Hand tweezers for 150 mm wafers, 0.675 mm thick with rounded rims, need 200 lower arms a year to slide under a wafer on a flat plate, stop its rim and carry it, back at z=5.5 and centre at x=-64.5 (x from the tip, z from the underside), touching it at most 10 mm in. The upper arm is clamped on at z=9, x=118 to 150, 18 wide, by an M5 screw at x=134 reaching down to z=0.5; its central groove, 7 wide, 3 deep, open at x=116 and closed at 148, needs guiding sideways and draining, and its jaw, of radius 74 about the wafer's centre with a 23 wide neck, sinks 2 mm. Fingers press at x=50 with up to 30 N, of which 4 N must raise x=8 by 0.66 mm, in solvents, dilute acids and heat to 140 °C, with no metal shed.

This arm is wedge, stop and spring at once. I mill it from annealed PEEK, which stays stiff up to 143 °C. The lip is a 0.12 mm edge between an 8° chin and a 15° bevel, so it gets below the rounded rim. The flat land behind it reaches 9.3 mm in from the rim.

Two 3 mm pins, 28 apart and in one piece with the jaw, stop the rim and centre the wafer. They stand 1 mm clear of the upper jaw.

A solid arm would move only 0.55 mm under 4 N. An 11 mm wide window leaves two 3.5 mm rails, and the same force then gives more than 1 mm.

On the tail, two lugs 6.98 wide and 20 apart guide the groove. They end 1 mm below its roof, so only the land bears. A 4.2 mm hole at x=145.5 drains the groove's closed end. The M5 thread goes right through.

The part in FreeCAD (millimetres):

```python
"""Lower arm."""

import FreeCAD as App
import Part
from FreeCAD import Vector
import math

LENGTH, WIDTH, ARM_T, SLIT, ROOT_X = 150, 18, 6.5, 2.5, 118
SEAM_Z = ARM_T + SLIT
HEIGHT = SEAM_Z + ARM_T
WINDOW_X, WINDOW_L, WINDOW_W, WINDOW_R = 102.5, 27, 11, 4  # the rails beside the window do most of the bending
TAIL_R, OUTER_R, INNER_R = 3.5, 1.5, 1
ROOT_R = 0.5  # at the foot of the tail land
GROOVE_W = 7
LUGS, LUG_L, LUG_H, LUG_R = [(121, 0), (141, 0)], 4, 2, 1
LUG_W, KEY_LEAD = GROOVE_W - 0.02, 0.3  # lugs and groove are chamfered
DRAIN_X, DRAIN_D = 145.5, 4.2  # rinse water runs from this hole over the lugs and round the screw to the window
WAFER_R = 75
WAFER_X = -64.5
JAW_W, JAW_X, FLARE_X, TIP_R, NECK_R, RAMP_R = 37, 12, 27, 2, 3, 8
LAND_X = 16
LAND_Z = 5.5
LEAD_ANGLE = 15  # of every slope that the wafer's rim slides over
CHIN_X, CHIN_ANGLE, LIP_T = 36, 8, 0.12
LIP_Z = CHIN_X * math.tan(math.radians(CHIN_ANGLE)) + LIP_T
RUN_OUT = 2  # the rounds of the sides run out past the lip
PIN_D, PIN_H, PIN_Y, PIN_R = 3, 5.5, 14, 1
PIN_X = WAFER_X + math.sqrt((WAFER_R + PIN_D / 2) ** 2 - PIN_Y**2)
PINS = [(PIN_X, -PIN_Y), (PIN_X, PIN_Y)]
PIN_ROOT_R = 0.2  # small enough to lie under the wafer's rounded edge
SCREW_X = 134
SCREW_D = 5


def round_corners(points, radii):
    """A face with one radius for each corner, 0 for a sharp one."""
    corners = []
    for i, (p, r) in enumerate(zip(points, radii)):
        a = (points[i - 1] - p).normalize()
        b = (points[(i + 1) % len(points)] - p).normalize()
        half = a.getAngle(b) / 2
        reach = r / math.tan(half)
        middle = p + (a + b).normalize() * (r / math.sin(half) - r)
        corners.append((p + a * reach, middle, p + b * reach))
    edges = []
    for i, (start, middle, end) in enumerate(corners):
        edges.append(Part.LineSegment(corners[i - 1][2], start).toShape())
        if radii[i]:
            edges.append(Part.Arc(start, middle, end).toShape())
    return Part.Face(Part.Wire(edges))


def rounded_rectangle(x, y, length, width, radius):
    """A rectangle centred on (x, y)."""
    dx, dy = length / 2, width / 2
    points = [Vector(x - dx, y - dy, 0), Vector(x + dx, y - dy, 0), Vector(x + dx, y + dy, 0), Vector(x - dx, y + dy, 0)]
    return round_corners(points, [radius] * 4)


def lower_outline(run_out=0):
    half = [(-run_out, -JAW_W / 2), (JAW_X, -JAW_W / 2), (FLARE_X, -WIDTH / 2), (LENGTH, -WIDTH / 2)]
    radii = [TIP_R, TIP_R, NECK_R, TAIL_R]  # one for each pair of corners, from the jaw to the tail
    points = half + [(x, -y) for x, y in reversed(half)]
    return round_corners([Vector(x, y, 0) for x, y in points], radii + radii[::-1])


def chin_side():
    front = -RUN_OUT - 1
    points = [(front, (CHIN_X - front) * math.tan(math.radians(CHIN_ANGLE))), (CHIN_X, 0), (LENGTH, 0), (LENGTH, HEIGHT),
              (front, HEIGHT)]
    return round_corners([Vector(x, -JAW_W, z) for x, z in points], [0, RAMP_R, 0, 0, 0])


def land_side():
    front, step = -RUN_OUT - 1, ROOT_X - ROOT_R
    points = [(front, 0), (LENGTH, 0), (LENGTH, SEAM_Z), (step, SEAM_Z), (step, ARM_T), (FLARE_X, ARM_T), (LAND_X, LAND_Z),
              (front, LAND_Z)]
    return round_corners([Vector(x, -JAW_W, z) for x, z in points], [0, 0, 0, 0, 0, RAMP_R, RAMP_R, 0])


def window():
    return rounded_rectangle(WINDOW_X, 0, WINDOW_L, WINDOW_W, WINDOW_R)


def lugs():
    solids = []
    for x, y in LUGS:
        plan = rounded_rectangle(x, y, LUG_L, LUG_W, LUG_R)
        lug = plan.translated(Vector(0, 0, SEAM_Z)).extrude(Vector(0, 0, LUG_H))
        top = [e for e in lug.Edges if e.CenterOfMass.z > SEAM_Z + LUG_H - 0.01]
        solids.append(lug.makeChamfer(KEY_LEAD, top))
    return solids


def rounded(side, plan, way, radius, to_x=LENGTH + 1):
    """An arm from its side view and plan, its upper (1) or lower (-1) edges rounded as far as to_x."""
    up = Vector(0, 0, HEIGHT)
    arm = side.extrude(Vector(0, 2 * JAW_W, 0)).common(plan.extrude(up).cut(window().extrude(up)))
    edges = []
    for f in arm.Faces:
        u0, u1, v0, v1 = f.ParameterRange
        if way * f.normalAt((u0 + u1) / 2, (v0 + v1) / 2).z > 0.9:
            edges += f.Edges
    outer = [e for e in edges if sum(e.isSame(other) for other in edges) == 1]
    return arm.makeFillet(radius, [e for e in outer if e.CenterOfMass.x < to_x])


arm = rounded(chin_side(), lower_outline(RUN_OUT), -1, OUTER_R)
arm = arm.common(rounded(land_side(), lower_outline(RUN_OUT), 1, INNER_R, ROOT_X - 1))
arm = arm.common(lower_outline().extrude(Vector(0, 0, HEIGHT)))

lead = Part.makeBox(2 * JAW_X, 2 * JAW_W, HEIGHT, Vector(-JAW_X, -JAW_W, 0))
lead.Placement = App.Placement(Vector(0, 0, LIP_Z), App.Rotation(Vector(0, 1, 0), -LEAD_ANGLE)) * lead.Placement
arm = arm.cut(lead)

slit = [(ROOT_X - SLIT, ARM_T), (ROOT_X, ARM_T), (ROOT_X, ARM_T + HEIGHT), (ROOT_X - SLIT, ARM_T + HEIGHT)]
slit = round_corners([Vector(x, -WIDTH, z) for x, z in slit], [ROOT_R] * 4)
arm = arm.cut(slit.extrude(Vector(0, 2 * WIDTH, 0))).removeSplitter()

arm = arm.multiFuse(lugs())
for x, d in (SCREW_X, SCREW_D), (DRAIN_X, DRAIN_D):
    arm = arm.cut(Part.makeCylinder(d / 2, HEIGHT, Vector(x, 0, -1)))

arm = arm.multiFuse([Part.makeCylinder(PIN_D / 2, PIN_H, Vector(x, y, LAND_Z)) for x, y in PINS]).removeSplitter()
for z, radius in (LAND_Z, PIN_ROOT_R), (LAND_Z + PIN_H, PIN_R):
    centres = [Vector(x, y, z) for x, y in PINS]
    circles = [e for e in arm.Edges if isinstance(e.Curve, Part.Circle)]
    arm = arm.makeFillet(radius, [e for e in circles if any((e.Curve.Center - c).Length < 0.001 for c in centres)])

result = arm
Part.show(result)
```
